Part of a robot arm, joining a forearm's swivel to the wrist's fold. 200 a year, painted, IP54.

Datum: the wrist axis (Y) crosses the forearm axis (Z, toward the forearm).
- Fold side: a sensor disc, Ø66 x 8, faces -Y at y = -41. Eight M3 threads on Ø58 lie 18° either side of X and Z; a Ø3 pin on Ø60 lies 9° from -Z toward +X. A Ø70 gear turns between disc and y = 0. A Ø48 board stands to y = -51. Across the joint, the wrist body's round end begins at y = 0.25 with Ø73 and widens to Ø81 at y = 5.25; the body folds 120° either way from straight. Its arm crosses y = 0 about 60 mm from the wrist axis, and from 120 mm on it is about Ø80 and reaches y = -40.
- Swivel side: an equal disc, z = 168.4 to 176.4, has eight radial M3 threads every 45° and a Ø3 pin on Ø60, 9° from +Y toward +X, in its near face. It carries a Ø48 board too, which stands into the neck to z = 158.8 and is in place before the neck goes on. The forearm ends at z = 178.5, Ø79.
- Rubber bands, 10.5 x 1.5, lie flush: Ø81 at the fold, half on the neck and half over the wrist body; Ø79 at the swivel.
- A removable Ø71.5 cover with an O-ring gives access from -Y; three M3 screws on Ø58, at 45, 135 and 270° from +X toward +Z.
- A plug needs 12 mm to pass from the board into the neck.
- Peak torque at either disc: 36 N m.

The two discs stand at right angles, with a harness between them, so the neck is a hollow elbow. It is a cored sand casting in A356, machined from three sides, with eight screw holes drilled from all round the swivel's end.

On the fold side, a 5 mm web lies on the sensor's face and takes its screws from behind the cover. A Ø51 opening lets the board through. Between web and cover collar I leave a 12 mm slot for the plug. The gear turns in a Ø72 room, 1 mm clear all round.

On the swivel side, a sleeve bored Ø66 slides over the disc and stops on a 4 mm shoulder. Its wall is 5 mm under the band. Eight countersunk screws close it onto the rim, where 36 N m is 36 / 0.033 = 1.1 kN of friction. Their cones sit 0.1 mm nearer the shoulder than the threads, so tightening draws the disc home.

The waist is about 60 x 52 mm with a 4 mm wall. Taken as a 52 mm tube, it sees 36,000 / 6,700 = 5 MPa.

The part in CadQuery (millimetres):

```python
"""Wrist neck."""

import math
import cadquery as cq

FOREARM_L = 366
LEAD_IN = 0.4  # chamfer on bores, spigots and shaft ends
SLIP = 0.03
LINK_GAP, ROLL_GAP = 0.5, 2.4  # between a link's end and the next link, under the band of a pitch joint and of a roll joint
PIN_D = 3
BAND_W = 10.5
BAND_T = 1.5
FOREARM_BAND_Z = 187.5

# A barrel round the pitch axis (Y, on its minus side) that flows into an arm along the roll axis (Z).
RING = 40.5  # barrel's radius at the band
HEAD = 40.5  # and under its dome
DOME = 120  # the dome's radius of curvature
EDGE = 12  # width of the round between dome and barrel
FILLET = 12  # width of the blend between barrel and arm
FADE = 110  # where the dome's face has run out on the arm
END = FOREARM_L - FOREARM_BAND_Z
ROWS = (  # (z, half width, front, back): the arm reaches from y = -front to y = back
    (0, 30, 74, -12), (42, 30, 66, -12), (60, 30, 58, -6), (78, 31, 49, 19), (100, 38, 42, 36),
    (125, 39, 39.5, 39), (155, 39.5, 39.5, 39.5), (END, 39.5, 39.5, 39.5))
ARM_D = 2 * ROWS[-1][1]
WALL = 4
SECTIONS, SECTION_STEPS = 54, 20
OVERRUN = 3  # the lofts run past both end faces by this

GEAR_D, GEAR_L, GEAR_SCREW = 70, 23.5, 3
PLATE_T = 3  # of the output flange
SUNK = -3  # the pitch drive's origin behind the middle plane
SENSOR_D, SENSOR_T = 66, 8
AMPLIFIER_D = 48
WEB_T = 5  # of the neck that is screwed to the sensor
RIM_PCD = 58
SCREW_CLEAR, SCREW_HEAD = 3.4, 6.72  # M3, ISO 10642
RADIAL_ANGLES = tuple(range(0, 360, 45))
RIM_ANGLES, RIM_PIN_ANGLE = tuple(a + b for a in RADIAL_ANGLES[::2] for b in (18, 72)), 279
SENSOR_SEAT_L = 4
SENSOR_SHOULDER = 6
SINK_ROOM = 0.7  # keeps the countersink off the shoulder of a band's seat
DRAW = 0.1  # a roll joint's countersinks lie so much nearer its shoulder than the threads, so that the cones draw the sensor's rim onto it
COVER_D = 72
COVER_ANGLES = (45, 135, 270)
COVER_SCREW_D = 3
CABLE_GAP = 12
CORD_GROOVE = (1.2, 2.1)
CORD_LEAD = (0.4, 1.5)  # the O-ring's 15 degree lead-in to ISO 3601-2: a side, and its length


def ease(v, start, end):
    t = min(max((v - start) / (end - start), 0), 1)
    return t * t * (3 - 2 * t)


def blend(a, b, width):
    """The nearer of two faces, with the corner between them rounded over that width."""
    return min(a, b) - max(width - abs(a - b), 0) ** 2 / (4 * width)


def slopes(rows):
    rates = [[(v - u) / (b[0] - a[0]) for u, v in zip(a, b)] for a, b in zip(rows, rows[1:])]
    level = [0] * len(rows[0])
    return [level, *([2 * p * q / (p + q) if p * q > 0 else 0 for p, q in zip(a, b)] for a, b in zip(rates, rates[1:])), level]


ROW_SLOPES = slopes(ROWS)


def row_at(z):
    """Half width, front and back at z, on curves through the rows that never overshoot them."""
    k = min(max(sum(row[0] < z for row in ROWS) - 1, 0), len(ROWS) - 2)
    step = ROWS[k + 1][0] - ROWS[k][0]
    t = min(max((z - ROWS[k][0]) / step, 0), 1)
    return [a + (b - a) * ease(t, 0, 1) + step * t * (1 - t) * (p * (1 - t) - q * t)
            for a, b, p, q in zip(ROWS[k], ROWS[k + 1], ROW_SLOPES[k], ROW_SLOPES[k + 1])][1:]


def outside(x, y, z):
    """How far a point lies outside the limb: barrel and arm run together, and the domed face is laid over both."""
    half, front, back = row_at(z)
    run_out = ease(z, HEAD / 2, FADE)
    reach = front + 0.7 * half * (1 - run_out)
    across = half * (2 * y + reach - back) / (reach + back)
    arm = math.hypot(x, across, min(z - HEAD / 2, 0)) - half
    barrel = math.hypot(x, z) - RING - (HEAD - RING) * ease(-y, BAND_W, ROWS[0][2])
    face = (x * x + min(z, 0) ** 2) / (2 * DOME) - y - front - EDGE * run_out
    return -blend(-blend(arm, barrel, 5 + FILLET * ease(-y, 0, 0.6 * ROWS[0][2])), -face, EDGE)


def crossing(test, within, beyond):
    for _ in range(20):
        middle = (within + beyond) / 2
        within, beyond = (middle, beyond) if test(middle) < 0 else (within, middle)
    return within


def half_section(pivot, tilt):
    """Points on the +X half of the outline, in a plane that swings about X from the band's plane (0) to square across the arm (90)."""
    def spot(x, s):
        return x, OVERRUN - s * math.sin(math.radians(tilt)), pivot - s * math.cos(math.radians(tilt))

    def point(turn):
        s = (near + far) / 2 + (near - far) / 2 * math.cos(turn * math.pi)
        return cq.Vector(*spot(crossing(lambda x: outside(*spot(x, s)), 0, 2 * HEAD) if 0 < turn < 1 else 0, s))

    inside = [s for s in range(0 if tilt < 85 else -80, 180, 2) if outside(*spot(0, s)) < 0]
    near, far = (crossing(lambda s: outside(*spot(0, s)), s, s + way) for s, way in ((inside[0], -2), (inside[-1], 2)))
    fine = [point(k / 60) for k in range(61)]
    chords = [b - a for a, b in zip(fine, fine[1:])]
    bends = [math.degrees(a.getAngle(b)) for a, b in zip([cq.Vector(1, 0, 0), *chords], [*chords[1:], cq.Vector(-1, 0, 0)])]
    run = [0]
    for c, bend in zip(chords, bends):  # closer where it turns
        run.append(run[-1] + math.sqrt(c.Length * (c.Length + 0.3 * bend)))
    points = [fine[0]]
    for k in range(1, SECTION_STEPS):
        s = run[-1] * k / SECTION_STEPS
        i = sum(r <= s for r in run) - 1
        points.append(point((i + (s - run[i]) / (run[i + 1] - run[i])) / 60))
    return [*points, fine[-1]]


def fan():
    """They fan out round the crook between barrel and arm, and then march along the arm."""
    crook, end = RING + 5, END + OVERRUN
    stations = [k / SECTIONS for k in range(SECTIONS + 1)]
    return [half_section(crook + (end - crook) * max((t - 0.3) / 0.7, 0) ** 2.4, 90 * blend(t / 0.44, 1, 0.25)) for t in stations]


def inward(p, wall):
    x, y, z = p.toTuple()
    rise = cq.Vector(
        outside(x + 0.5, y, z) - outside(x - 0.5, y, z),
        outside(x, y + 0.5, z) - outside(x, y - 0.5, z),
        outside(x, y, z + 0.5) - outside(x, y, z - 0.5))
    return p - rise.normalized() * wall


def skin(sections, wall=0):
    """One loft from the pitch joint's ring to the roll joint's; with a wall, the room inside it."""
    outlines = []
    for section in sections:
        points = [inward(p, wall) for p in section]
        first, last = (points[1] - points[0]).Length, (points[-1] - points[-2]).Length
        outlines.append(cq.Edge.makeSpline(
            points, tangents=[cq.Vector(first, 0, 0), cq.Vector(-last, 0, 0)],
            parameters=[float(k) for k in range(len(points))], scale=False))
    half = cq.Solid.makeLoft([cq.Wire.assembleEdges([outline]) for outline in outlines])
    side = cq.Workplane(obj=half).faces("%BSPLINE").val()
    ends = [cq.Face.makeFromWires(cq.Wire.assembleEdges([outline, outline.mirror("YZ")])) for outline in (outlines[0], outlines[-1])]
    return cq.Workplane(obj=cq.Solid.makeSolid(cq.Shell.makeShell([side, side.mirror("YZ"), *ends])))


def turn(*corners):
    """A round piece on the arm's axis, from corners (diameter, z)."""
    return cq.Workplane("XZ").polyline([(d / 2, z) for d, z in corners]).close().revolve(360, (0, 0, 0), (0, 1, 0))


def turn_barrel(*corners):
    """A round piece on the barrel's axis, from corners (diameter, depth)."""
    return turn(*corners).rotate((0, 0, 0), (1, 0, 0), 90)


def circle_of(pcd, angles):
    return [(pcd / 2 * math.cos(math.radians(a)), pcd / 2 * math.sin(math.radians(a))) for a in angles]


# how deep in the barrel the web begins (on the torque sensor) and ends
near = GEAR_L + PLATE_T + GEAR_SCREW + 0.5 + SENSOR_T - SUNK
far = near + WEB_T
seat = near - SENSOR_SEAT_L
# the screws into a roll joint's sensor lie in the middle of the band's seat
screw_z = END - (ROLL_GAP + BAND_W - SINK_ROOM) / 2
sleeve_floor = screw_z - SENSOR_T / 2
flange = sleeve_floor - SENSOR_SEAT_L
face = END - ROLL_GAP
groove_d = ARM_D - 2 * BAND_T

sections = fan()
casting = skin(sections)

# Faces both ends, and cuts the step under the pitch joint's band.
step_d = 2 * (RING - BAND_T)
casting = casting.cut(turn_barrel(
    (0, -10), (2 * RING + 4, -10), (2 * RING + 4, BAND_W / 2), (step_d, BAND_W / 2), (step_d, LINK_GAP / 2), (0, LINK_GAP / 2)))
casting = casting.cut(cq.Workplane("XY", origin=(0, 0, face)).circle(ARM_D / 2 + 5).extrude(10))
casting = casting.cut(
    cq.Workplane("XY", origin=(0, 0, END - BAND_W)).circle(ARM_D / 2 + 2).circle(groove_d / 2).extrude(BAND_W))

# room for the gear, the sensor's seat, the opening for the amplifier
casting = casting.cut(turn_barrel(
    (0, 0), (GEAR_D + 2, 0), (GEAR_D + 2, seat), (SENSOR_D, seat), (SENSOR_D, near),
    (AMPLIFIER_D + 3, near), (AMPLIFIER_D + 3, far + 1), (0, far + 1)))

# the cover's bore, where the O-ring's lead-in meets it
cone = far + CABLE_GAP + 2.5 + CORD_GROOVE[1] / 2
lead_d = COVER_D + 2 * CORD_LEAD[0]
casting = casting.cut(turn_barrel(
    (0, far), (COVER_D, far), (COVER_D, cone), (lead_d, cone + CORD_LEAD[1]), (lead_d, far + 50), (0, far + 50)))

shoulder_d = SENSOR_D - 2 * SENSOR_SHOULDER
casting = casting.cut(turn(
    (0, END), (SENSOR_D, END), (SENSOR_D, sleeve_floor), (shoulder_d, sleeve_floor), (shoulder_d, flange - 1), (0, flange - 1)))

# The chamfers at the mouths of the sensors' bores
wide, narrow = SENSOR_D + 2 * LEAD_IN, SENSOR_D - 2 * LEAD_IN
casting = casting.cut(turn_barrel((0, seat), (wide, seat), (narrow, seat + 2 * LEAD_IN), (0, seat + 2 * LEAD_IN)))
casting = casting.cut(turn((0, face), (wide, face), (narrow, face - 2 * LEAD_IN), (0, face - 2 * LEAD_IN)))

# web holes
pin_pcd = SENSOR_D - 2 * PIN_D
for pcd, angles, d in ((RIM_PCD, RIM_ANGLES, SCREW_CLEAR), (RIM_PCD, COVER_ANGLES, COVER_SCREW_D), (pin_pcd, [RIM_PIN_ANGLE], PIN_D + SLIP)):
    casting = casting.cut(
        cq.Workplane("XZ", origin=(0, -near, 0)).pushPoints(circle_of(pcd, angles)).circle(d / 2).extrude(WEB_T))

# sleeve holes
mouth, depth = SCREW_HEAD + 2 * DRAW, (groove_d - SENSOR_D) / 2 + 0.5
screw = (
    cq.Workplane("XZ", origin=(groove_d / 2, 0, screw_z - DRAW))
    .polyline([(0, 0), (0, mouth / 2), ((SCREW_CLEAR - mouth) / 2, SCREW_CLEAR / 2), (-depth, SCREW_CLEAR / 2), (-depth, 0)])
    .close()
    .revolve(360, (0, 0, 0), (1, 0, 0))
)
for angle in RADIAL_ANGLES:
    casting = casting.cut(screw.rotate((0, 0, 0), (0, 0, 1), angle))

# shoulder pin hole
casting = casting.cut(
    cq.Workplane("XY", origin=(0, 0, sleeve_floor))
    .pushPoints(circle_of(pin_pcd, [-RIM_PIN_ANGLE]))
    .circle((PIN_D + SLIP) / 2)
    .extrude(-(SENSOR_SEAT_L + 0.5))
)

# neck room
core_r = RING - WALL / 2
room = (
    skin(sections, WALL)
    .cut(cq.Workplane("XZ", origin=(0, 10, 0)).circle(core_r).extrude(far + 10))
    .cut(cq.Workplane("XZ", origin=(0, -far - CABLE_GAP, 0)).circle(core_r).extrude(50 - CABLE_GAP))  # the collar round the cover
    .cut(cq.Workplane("XY", origin=(0, 0, flange)).circle(ARM_D / 2 + 10).extrude(END + 10 - flange))
)
casting = casting.cut(room)

result = casting
```
